Valves, filter and battery stand on a deck beside a screed's backbone. This part is the wall round them.

Datum: x outward from the backbone's wall, y rearward from the deck's front face, z up from its top.

- The deck ends at y = 1,136 and x = 645. Its front and rear flanges have bolt holes for M6 at x = 600, z = -25.
- The backbone has M5 threads at y = -23 and 1,159, z = 87, 222 and 327.
- The contents reach x = 622 and z = 312. All must be reached from the side.
- A door hangs on two hinges, 62 mm wide and 60 mm high, centred on its rear edge. Their middles lie at z = -31 and 257. Their 5 mm rivets stand 20 mm either side of that edge, 18 mm above and below each middle.
- A pump shelf stands ahead, at y = -42.
- A separate sheet closes the top.
- Rain and pressure washing. 60 a year.

One strip of 2 mm DC01, folded four times, makes the front, side and rear in a single piece with no corner seams to leak or rust. Each end turns out into a 35 mm flange that is bolted to the backbone. The front flange ends 5 mm short of the pump shelf.

The wall stands 660 mm out and 1,140 mm long, so it fits closely over the deck's flanges. It is 520 mm high and hangs 143 mm below the deck's top, which hides the deck's edge and sheds water.

The doorway is 1,040 × 440 mm, nearly the whole side. Its 50 mm margins front and rear leave room for the hinges' 31 mm halves. The front has no opening. No hose, lead or hand needs one there, and one of 205 × 160 mm, beginning 12 mm above the deck, would let rain and the washing jet in on the valves.

Laser cutting makes all holes before folding. Powder coat follows welding.

The part in build123d (millimetres):

```python
"""Cabinet. Here x = 0 is the middle of the housing, which is the backbone, and the part stands on its -x side.
The brief's x, y and z are -x - 200, y - 187 and z - 903."""

import math
from build123d import *

HOUSING_HALF = 200
SKIN_T = 2
FLANGE = 35
CABINET = (-860, 185, 1325, 760, 1280)  # outer x, y from and to, z from and to
WRAP_BOLT_Z, WRAP_BOLT_OUT, DECK_BOLT_Z = (990, 1125, 1230), 21, 878
CABINET_DOOR = (235, 800, 1275, 1240)  # y, z, y, z
HINGE_RIVETS = [(u, v) for u in (-20, 20) for v in (-18, 18)]
SIDE = Plane.YZ
CUT = Mode.SUBTRACT


def polygon(corners):
    """A face through corners (u, v) or (u, v, radius)."""
    face = Face(Wire.make_polygon([c[:2] for c in corners]))
    for u, v, radius in (c for c in corners if len(c) == 3 and c[2]):
        face = face.fillet_2d(radius, [face.vertices().sort_by_distance((u, v, 0))[0]])
    return face


def outline(*corners, mode=Mode.ADD):
    add(polygon(corners), mode=mode)


def rect(u0, v0, u1, v1, radius=0, mode=Mode.ADD):
    outline((u0, v0, radius), (u1, v0, radius), (u1, v1, radius), (u0, v1, radius), mode=mode)


def bent_section(t, path, radius):
    """Sheet of thickness t on the left of a path, bent at each corner."""
    points = [Vector(*p) for p in path]
    ways = [(b - a).normalized() for a, b in zip(points, points[1:])]
    near, far = [], []
    for point, before, after in zip(points, [ways[0], *ways], [*ways, ways[-1]]):
        turn, middle = before.cross(after).Z, (before + after) / (1 + before.dot(after))
        radii = (0, 0) if abs(turn) < 1e-9 else (radius + t, radius) if turn > 0 else (radius, radius + t)
        near.append((point.X, point.Y, radii[0]))
        far.append((point.X - t * middle.Y, point.Y + t * middle.X, radii[1]))
    return polygon(near + far[::-1])


def rod(d, start, end, mode=Mode.ADD):
    way = Vector(end) - Vector(start)
    add(Solid.make_cylinder(d / 2, way.length, Plane(start, z_dir=way)), mode=mode)


def wrap_bolts(cover):
    return [(y, z) for y in (cover[1] - WRAP_BOLT_OUT, cover[2] + WRAP_BOLT_OUT) for z in WRAP_BOLT_Z]


def wrap(cover):
    """Front, side and rear of a cover, with a flange on the housing at each end."""
    out, y0, y1, z0, z1 = cover
    way = int(math.copysign(1, out))
    wall = way * (HOUSING_HALF + SKIN_T)
    path = [(wall, y0 - FLANGE), (wall, y0), (out, y0), (out, y1), (wall, y1), (wall, y1 + FLANGE)]
    extrude(Pos(0, 0, z0) * bent_section(SKIN_T, path[::way], SKIN_T), z1 - z0, dir=(0, 0, 1))
    for y, z in wrap_bolts(cover):
        rod(6, (way * HOUSING_HALF, y, z), (wall, y, z), CUT)
    rod(7, (out - way * 60, y0, DECK_BOLT_Z), (out - way * 60, y1, DECK_BOLT_Z), CUT)


def door_fittings(door, latch_in, hinge_at_end):
    """The middles of a door's two hinges and of its latch."""
    u0, z0, u1, z1 = door
    hinged, free = (u1, u0 + latch_in) if hinge_at_end else (u0, u1 - latch_in)
    return [(hinged, z0 + 72), (hinged, z1 - 80)], (free, (z0 + z1) / 2)


def rivet_spots(door, latch_in, hinge_at_end):
    return [(u + a, z + b) for u, z in door_fittings(door, latch_in, hinge_at_end)[0] for a, b in HINGE_RIVETS]


def doorway(door, hinge_at_end):
    rect(*door, 8)
    with Locations(*rivet_spots(door, 0, hinge_at_end)):
        Circle(2.6)


with BuildPart() as part:
    wrap(CABINET)
    with BuildSketch(SIDE.offset(CABINET[0])):
        doorway(CABINET_DOOR, True)
    extrude(amount=SKIN_T, mode=CUT)

result = part.part
```
